This part joins a forearm prosthesis to the wearer's limb, which is supplied as a scan: 70 mm across the epicondyles, ending about 130 mm below them. It must hang on the elbow without a harness, let the bent arm in from above, and be replaceable when the limb changes.

Its front end enters a 28 mm round seat in the outer shell, centred 2.5 mm off the forearm's axis, away from the thumb; the seat's floor is the datum. M5 screws come through the shell at 40, 47, 50 and 50 mm, at 298, 355, 96 and 152 degrees from the arm's back toward the thumb, where its pads lie 33 to 34 mm from the forearm's axis. Two electrodes, 27 x 18 x 10 mm, must press on the skin 30 mm from the datum, one on each side, tilted 12 degrees. Arm and payload weigh 22 N; the worst pull is 223 N. Sweat is constant. We need 120 a year, each different.

Every piece is different, so I print it in PA12 from the scan and lacquer it; no form has to be made.

The general wall is 2.5 mm. Two wings rise beside the elbow and close from 70 mm over the epicondyles to 54 mm behind them, where the wall thickens inward. I estimate that 130 N pulls it off. That is ample for 22 N but misses 223 N by 93 N, and the hold has to be tried on each wearer. So each wing takes an M4 insert 4 mm long from outside, in a blind hole 4.5 mm deep where its wall is nearly 6 mm thick, 162 mm from the datum. M4 x 6 screws with washers hold a buckled strap there, 20 mm wide, which runs behind the upper arm. Even if the strap takes all 223 N, each insert bears 112 N, about 5 MPa on the PA12, and no harness is needed.

A 27.8 mm nose centres the front in its seat. Four bosses take threaded inserts in blind holes 5.5 mm deep, so no screw can reach the skin. The electrodes lie in pockets open toward the limb, with 0.25 mm of play all round; the limb itself presses them onto the floors. A 5.2 mm hole in each floor lets the lead and its plug out. With the play left open, the electrodes would be loose once the limb is out, and sweat could run past them through these holes, so I fill the 0.25 mm gap round each with skin-safe silicone and keep it off the contacts. The brim bears on skin, so its edges are rounded to 1 mm.

CAD program (CadQuery, mm):

```python
"""Inner socket. It hangs on the elbow: the wings close from 70 over the epicondyles to 54 behind them, and the bent arm enters from above.
A wing gives 1 mm to 6 N, so about 130 N pull it off, six times the weight of arm and payload.
X runs along the forearm's axis toward the elbow, Y points to the arm's back and Z to the thumb. The datum, the seat's floor, lies at X = 151.7; the nose begins 0.2 behind it."""

import math
import cadquery as cq

LINER_WALL = 2.5
SHELL_TRIM = [(211, 60), (211, 4, 25), (276, -20, 12), (283, -60)]
LINER = [(152, -15, 15, -18, 13, 2.1, -2), (170, -21, 21, -24, 19, 2.1, -2), (197, -27, 27, -30.5, 25, 2.1, -2), (213, -35.2, 35.2, -36.4, 33, 2.1, -2), (224, -37, 37, -37.8, 44, 2.1, -2), (242, -38.5, 38.5, -38.7, 62, (2.3, 2.1), -2), (280, -39.6, 39.6, -38.2, 82, (3, 2.1), -2), (296, -39.3, 39.3, -37, 85, (3.2, 2.1), -2), (314, -33, 33, -35.6, 88, (3.2, 2.1), -2), (336, -35, 35, -34, 90, (3.2, 2.1), -2)]
WING_PADS, KEEL = {224: 0.6, 242: 1.3, 280: 1.8, 296: 2.2, 314: 3.5, 336: 1}, 1.3  # what the wings' walls gain on the inside at these lengths, and the most that the underside gains
LINER_TILT, LINER_TRIM = 19, [(200, 41), (240, 44, 60), (284, 53, 45), (305, 49, 20), (331, 36, 6), (274, -2, 25), (264, -60)]  # follows the wearer's elbow
BRIM_R = 1
STUD_X = 202
STUDS = ((96, 35.7), (152, 37.2))
STUD_WALL = 2.8
FAR_STUDS, STUD_HOLE = ((298, 37.2, 192), (355, 37, 199)), (6, 5.5)  # the inserts' holes are blind toward the limb
ALL_STUDS = [*((*stud, STUD_X) for stud in STUDS), *FAR_STUDS]
STRAP_X, STRAP_SPOTS, STRAP_HOLE = 314, ((31.6, 47), (-32.9, 26.5)), (5.6, 4.5)  # M4 inserts in the wings for the strap behind the upper arm, blind toward the limb
LINER_NOSE_D = 28
LINER_NOSE_END = 157.5
LINER_NOSE_Z = -2.5
ELECTRODE, ELECTRODE_X, ELECTRODE_Y, ELECTRODE_TILT = (27, 18, 10), 182, 18.8, 12  # standard myoelectrode case
POCKET_WALL, POCKET_PLAY, POCKET_CHAMFER, POCKET_WAY = 1.8, 0.25, 1.4, (-8, 5.2)  # the electrode's lead leaves through its pocket's floor, where its plug passes


def section(x, y0, y1, z0, z1, n, mid):
    """The outline across X at x: y0 to y1 wide at height mid, z0 to z1 high. n: 2 an ellipse, 6 nearly square; (above, below)."""
    y, half, edges = (y0 + y1) / 2, (y1 - y0) / 2, []
    for high, power in zip((z1 - mid, z0 - mid), n):
        turns = [k * math.pi / 400 for k in range(401)]
        rise = [abs(math.sin(t)) ** (2 / power) if 0 < k < 400 else 0 for k, t in enumerate(turns)]
        fine = [cq.Vector(x, y + half * math.copysign(abs(math.cos(t)) ** (2 / power), math.cos(t)), mid + high * r) for t, r in zip(turns, rise)]
        run = [0]
        for a, b in zip(fine, fine[1:]):
            run.append(run[-1] + (b - a).Length)
        spots = [(sum(r <= s for r in run) - 1, s) for s in [run[-1] * k / 12 for k in range(1, 12)]]
        points = [fine[0], *(fine[i] + (fine[i + 1] - fine[i]) * ((s - run[i]) / (run[i + 1] - run[i])) for i, s in spots), fine[-1]]
        ways = [cq.Vector(0, 0, way * high).normalized() * (run[-1] / 12) for way in (1, -1)]
        edges.append(cq.Edge.makeSpline(points, ways, parameters=list(range(13)), scale=False))
    return cq.Wire.assembleEdges(edges)


def domed(row, depth):
    """Rows that close an end over depth."""
    x, y0, y1, z0, z1, n, mid = row
    y = (y0 + y1) / 2
    return [(x + depth * (1 - math.sqrt(1 - f * f)), y + (y0 - y) * f, y + (y1 - y) * f, mid + (z0 - mid) * f, mid + (z1 - mid) * f, n, mid) for f in (0.2, 0.3, 0.4, 0.5, 0.6, 0.7, 0.8, 0.87, 0.93, 0.97, 0.99, 1)]


def even(rows, count=22):
    """Rows at even steps, on curves that pass through the given ones and never overshoot them."""
    flat = [(*r[:5], *(r[5] if isinstance(r[5], tuple) else (r[5], r[5])), r[6]) for r in rows]
    steps = [math.hypot(b[0] - a[0], max(abs(v - u) for u, v in zip(a[1:5], b[1:5]))) for a, b in zip(flat, flat[1:])]
    rates = [[(v - u) / h for u, v in zip(a, b)] for a, b, h in zip(flat, flat[1:], steps)]
    slopes = [rates[0], *([2 * p * q / (p + q) if p * q > 0 else 0 for p, q in zip(a, b)] for a, b in zip(rates, rates[1:])), rates[-1]]
    out = []
    for i in range(count):
        s, k = i * sum(steps) / (count - 1), 0
        while k < len(steps) - 1 and s > steps[k]:
            s, k = s - steps[k], k + 1
        t, h = s / steps[k], steps[k]
        r = [(1 + 2 * t) * (1 - t) ** 2 * a + t * (1 - t) ** 2 * h * p + t * t * (3 - 2 * t) * b + t * t * (t - 1) * h * q for a, b, p, q in zip(flat[k], flat[k + 1], slopes[k], slopes[k + 1])]
        out.append((*r[:5], (r[5], r[6]), r[7]))
    return out


def body(rows, wall=0, start=0, end=0):
    """A smooth solid along X through rows. start, end: the depth of a dome there. With wall: the room inside, which runs past an open end."""
    if wall:
        near = [(rows[max(k - 1, 0)], rows[min(k + 1, len(rows) - 1)]) for k in range(len(rows))]
        rows = [(r[0], *(r[i] + wall * math.hypot(1, (b[i] - a[i]) / (b[0] - a[0])) * (1 if i % 2 else -1) for i in range(1, 5)), *r[5:]) for r, (a, b) in zip(rows, near)]
    for way, dome in ((1, start), (-1, end)):
        first, *rest = rows[::way]
        first = (first[0] + way * (wall if dome else -bool(wall)), *first[1:])
        rows = ((domed(first, way * (dome - wall)) if dome else [first]) + rest)[::way]
    return cq.Solid.makeLoft([section(*r) for r in even(rows)])


def post(plane, d, z0, z1):
    """A cylinder along the normal of a plane."""
    return cq.Workplane(plane).workplane(offset=z0).circle(d / 2).extrude(z1 - z0)


def on_socket(angle, radius, x):
    """A plane at an angle round the X axis that faces outward; its X runs along that axis."""
    c, s = math.cos(math.radians(angle)), math.sin(math.radians(angle))
    return cq.Plane((x, radius * c, radius * s), (1, 0, 0), (0, c, s))


def electrode_block(z0, z1, grow):
    return (
        cq.Workplane(origin=(0, 0, z0))
        .rect(ELECTRODE[0] + 2 * grow, ELECTRODE[1] + 2 * grow)
        .extrude(z1 - z0)
        .edges("|Z")
        .fillet(4 + grow)
    )


ON_LINER = cq.Plane((0, 0, LINER_NOSE_Z), (0, 1, 0), (1, 0, 0))
ELECTRODE_PLACES = [
    cq.Location((ELECTRODE_X, side * ELECTRODE_Y, LINER[0][6]))
    * cq.Location((0, 0, 0), (0, 0, 1), side * ELECTRODE_TILT)
    * cq.Location((0, 0, 0), (1, 0, 0), -side * 90)
    for side in (-1, 1)
]

limb = [(x, y0 + pad, y1 - pad, z0 + min(pad, KEEL), *rest) for x, y0, y1, z0, *rest in LINER for pad in [WING_PADS.get(x, 0)]]
pocket = electrode_block(-3, ELECTRODE[2] + POCKET_WALL, POCKET_WALL + POCKET_PLAY).faces(">Z").chamfer(POCKET_CHAMFER)

trim_corners = [*LINER_TRIM, (350, -60), (350, 110), (200, 110)]
trim_sketch = cq.Sketch().polygon([c[:2] for c in [*trim_corners, trim_corners[0]]])
for x, y, radius in (c for c in trim_corners if len(c) > 2):
    trim_sketch.reset().vertices(cq.selectors.NearestToPointSelector((x, y, 0))).fillet(radius)
trim = (
    cq.Workplane("XZ")
    .placeSketch(trim_sketch.reset())
    .extrude(70, both=True)
    .rotate((0, 0, 0), (1, 0, 0), LINER_TILT)
)

part = (
    post(ON_LINER, LINER_NOSE_D - 0.2, LINER[0][0] - 0.3, LINER_NOSE_END + 3)
    .faces("<X")
    .chamfer(0.8)
    .union(body(LINER, start=9))
    .cut(cq.Workplane("YZ", origin=(LINER[0][0] - 0.1, 0, 0)).rect(80, 80).extrude(-10))
)
for angle, seat, x in ALL_STUDS:
    part = part.union(post(on_socket(angle, seat - STUD_WALL, x), 11, -12, 0))
for place in ELECTRODE_PLACES:
    part = part.union(pocket.val().moved(place))
part = part.cut(body(limb, LINER_WALL, start=9)).cut(trim)
part = part.edges().filter(lambda edge: edge.BoundingBox().xmin > SHELL_TRIM[0][0]).fillet(BRIM_R)  # the brim bears on the skin

# pockets that open toward the limb, which presses the electrodes onto their floors; silicone fills the play round them
room = electrode_block(ELECTRODE[2] - 17, ELECTRODE[2], POCKET_PLAY)
lead_way = cq.Workplane(origin=(POCKET_WAY[0], 0, ELECTRODE[2])).circle(POCKET_WAY[1] / 2).extrude(POCKET_WALL)
for place in ELECTRODE_PLACES:
    part = part.cut(room.val().moved(place)).cut(lead_way.val().moved(place))
for angle, seat, x in ALL_STUDS:
    part = part.cut(post(on_socket(angle, seat - STUD_WALL, x), STUD_HOLE[0], -STUD_HOLE[1], 1))
for y, z in STRAP_SPOTS:  # about square to the wings' outside
    part = part.cut(post(cq.Plane((STRAP_X, y, z), normal=(4, y, 2)), STRAP_HOLE[0], -STRAP_HOLE[1], 1))

result = part
```
